Design the cover for the two open sides of a shaker's drive box on a robot arm. One shape should serve both sides.

- Datum: x up and z outward from the robot's tool axis and tool face; mm.
- The box runs from x = −52 to 62 and from z = 6 to 74. A 3 mm front plate lies on it, and its edge is to be covered too.
- M3 threads, 5 deep, are in the frame at x = −48, −3 and 58, each at z = 17 and 65.
- On one side two air fittings, 9 across, end flush with the frame at x = 7 and 36, z = 34. Their 5 mm throttle screws stand out 2 more, and are set with a screwdriver while the box is closed.
- Splashes and wiping; no load beyond handling.
- 6,000 a year.

A flat plate covers the side, and since it has no front or back, the same piece fits left and right. It is laser cut from 2 mm 5052-H32. At 2 mm the throttle screws end flush with its outer face, so they don't stick out to catch a cloth.

The outline is 114 × 71 mm, which takes in the front plate's edge. A window of 52 × 44 mm, from x = 2 to 54 and z = 19 to 63, frees both fittings, the lower one by 0.5 mm, and leaves room for a screwdriver. Its 7 mm corners keep at least 5 mm of metal to the nearest screw holes.

Six 3.4 mm holes meet the frame's threads, so the plate also ties the frame's three levels together.

The model, in CadQuery:

```python
"""Side plate. Drawn flat: x as on the shaker, y its z."""

import cadquery as cq

CLEAR = {2: 2.4, 2.5: 2.9, 3: 3.4, 4: 4.5, 5: 5.5, 6: 6.6, 8: 9}
BOX_X = (-52, 62)
BOX_Z = (6, 74)
SIDE_THICK = 2
FRONT_THICK = 3
SHELVES = (-48, -3, 58)
SIDE_SCREWS = (17, 65)
WINDOW, WINDOW_AT = (52, 44, 7), (28, 41)

plate = (
    cq.Workplane("XY")
    .center(sum(BOX_X) / 2, (sum(BOX_Z) + FRONT_THICK) / 2)
    .rect(BOX_X[1] - BOX_X[0], BOX_Z[1] + FRONT_THICK - BOX_Z[0])
    .extrude(SIDE_THICK)
    .edges("|Z")
    .fillet(1)
)

width, height, radius = WINDOW
window = (
    cq.Workplane("XY")
    .center(*WINDOW_AT)
    .rect(width, height)
    .extrude(SIDE_THICK)
    .edges("|Z")
    .fillet(radius)
)

screws = (
    cq.Workplane("XY")
    .pushPoints([(x, z) for x in SHELVES for z in SIDE_SCREWS])
    .circle(CLEAR[3] / 2)
    .extrude(SIDE_THICK)
)

result = plate.cut(window).cut(screws)
```
